- Shares battery current among the four arms of a drone. One piece serves each pole; the minus bar is the same piece turned over, 14 mm below the plus bar.
- Datum: bar centre, x and y in mm.
- Stands on two insulators at (±20, 0), with 7 mm spigots.
- Arm lugs: M6, one per arm, 94 out along each 45° line and 16 to its anticlockwise side.
- Feeds at (16, 60) and (32, 60): two M6 lugs on the minus bar; on the plus bar two switch terminals under it, 13 mm across and threaded M6.
- Three M4 ring terminals at (24, 28), (24, 38) and (24, 48), used on the minus bar only. Their screws and loose lock nuts are fitted before the bar goes in.
- Current: 235 A steady, 600 A for seconds; a quarter of that to each arm.
- M6 screws go in from above, with no access below.
- Damp air. Cover leaves 104 from centre to each side, 122 on the diagonals.
- Yearly need: 200.

Copper plate of 3 mm carries the current with little heat. Each arm's strip is 16 mm wide, so 59 A over 48 mm² is 1.2 A/mm². The feed tongue is 36 mm wide; beside a terminal hole it keeps 94 mm², or 2.5 A/mm² steady and 6.3 in a peak of seconds.

The four strips run parallel to the arm lines but 16 mm to one side. Turned over, the same shape puts its lugs on the other side, so plus and minus lie 32 mm apart at each arm and neither blocks the other's screws. One drawing covers both poles.

Nobody can hold a nut underneath, so the six M6 holes are 8.7 mm, for clinch nuts pressed into the bar. Only the plus bar's two feed holes stay open, for screws with washers into the switch. Round pads of 20 mm give the arm lugs a full seat. The spigot holes are 7.2 mm.

The flat outline is laser-cut, the nut holes are drilled, and the bar is tinned against damp.

The model, in build123d:

```python
"""Busbar."""

import functools
import math
from build123d import *

ARM_ANGLES = (45, 135, 225, 315)
CLEAR = {3: 3.4, 4: 4.5, 5: 5.5, 6: 6.6, 8: 9}  # clearance holes
BAR_T = 3
BAR_POST_X = 20
BAR_LUG_R = 94
BAR_LUG_OFFSET = 16
BAR_PAD_R = 10
BAR_FEED_X, BAR_FEED_Y, BAR_RETURNS = (16, 32), 60, [(24, y) for y in (28, 38, 48)]  # bars and switch are drawn with their feeds toward +y, and fitted turned round
UP = (Align.CENTER, Align.CENTER, Align.MIN)
piece = functools.cache


def polar(radius, degrees, about=(0, 0)):
    return about[0] + radius * math.cos(math.radians(degrees)), about[1] + radius * math.sin(math.radians(degrees))


def turned(x, y, degrees):
    return polar(y, degrees + 90, polar(x, degrees))


def outline(corners, plane=Plane.XY):
    """A sketch through corners (x, y), or (x, y, radius) where they are rounded."""
    area = sum(a[0] * b[1] - b[0] * a[1] for a, b in zip(corners, [*corners[1:], corners[0]]))
    with BuildSketch(plane) as sketch:
        Polygon(*[c[:2] for c in corners[::1 if area > 0 else -1]], align=None)
        for x, y, radius in (c for c in corners if len(c) == 3):
            fillet(sketch.vertices().sort_by_distance((x, y, 0))[0], radius)
    return sketch.sketch


def holes(points, d, start, end, along="z"):
    """Holes at points (x, y) along z, (y, z) along x or (x, z) along y, in the piece that is being built."""
    place = {"z": lambda a, b: Pos(a, b, start), "x": lambda a, b: Pos(start, a, b) * Rot(0, 90, 0), "y": lambda a, b: Pos(a, start, b) * Rot(-90, 0, 0)}[along]
    with Locations(*[place(*p) for p in points]):
        Cylinder(d / 2, end - start, align=UP, mode=Mode.SUBTRACT)


BAR_POSTS = [(BAR_POST_X, 0), (-BAR_POST_X, 0)]
BAR_LUGS = [turned(BAR_LUG_R, BAR_LUG_OFFSET, a) for a in ARM_ANGLES]
POST_SOCKET = 3.6


@piece
def make_busbar():
    """The plus bar as it lies; turned over, it is the minus bar. Clinch nuts take the screws of the lugs."""
    inner, outer, end = BAR_FEED_X[0] - BAR_PAD_R, BAR_FEED_X[1] + BAR_PAD_R, BAR_FEED_Y + BAR_PAD_R
    with BuildPart() as bar:
        with BuildSketch() as plan:
            Circle(33)
            for a in ARM_ANGLES:
                with Locations(Rot(0, 0, a) * Pos(BAR_LUG_R / 2, BAR_LUG_OFFSET)):
                    SlotCenterToCenter(BAR_LUG_R, 16)
            with Locations(*BAR_LUGS):
                Circle(BAR_PAD_R)
            add(outline([(inner, 10), (outer, 20), (outer, end), (inner, end, 4)]))
        extrude(amount=BAR_T)
        holes(BAR_LUGS + [(x, BAR_FEED_Y) for x in BAR_FEED_X], CLINCH[6][0], 0, BAR_T)
        holes(BAR_POSTS, 2 * POST_SOCKET, 0, BAR_T)
        holes(BAR_RETURNS, CLEAR[4], 0, BAR_T)  # on the minus bar: 0 V of the switch and of the power board's two inlets
    return bar.part


CLINCH = {4: (5.4, 7.9, 2), 6: (8.7, 11, 4)}  # shank, body, height

result = make_busbar()
```
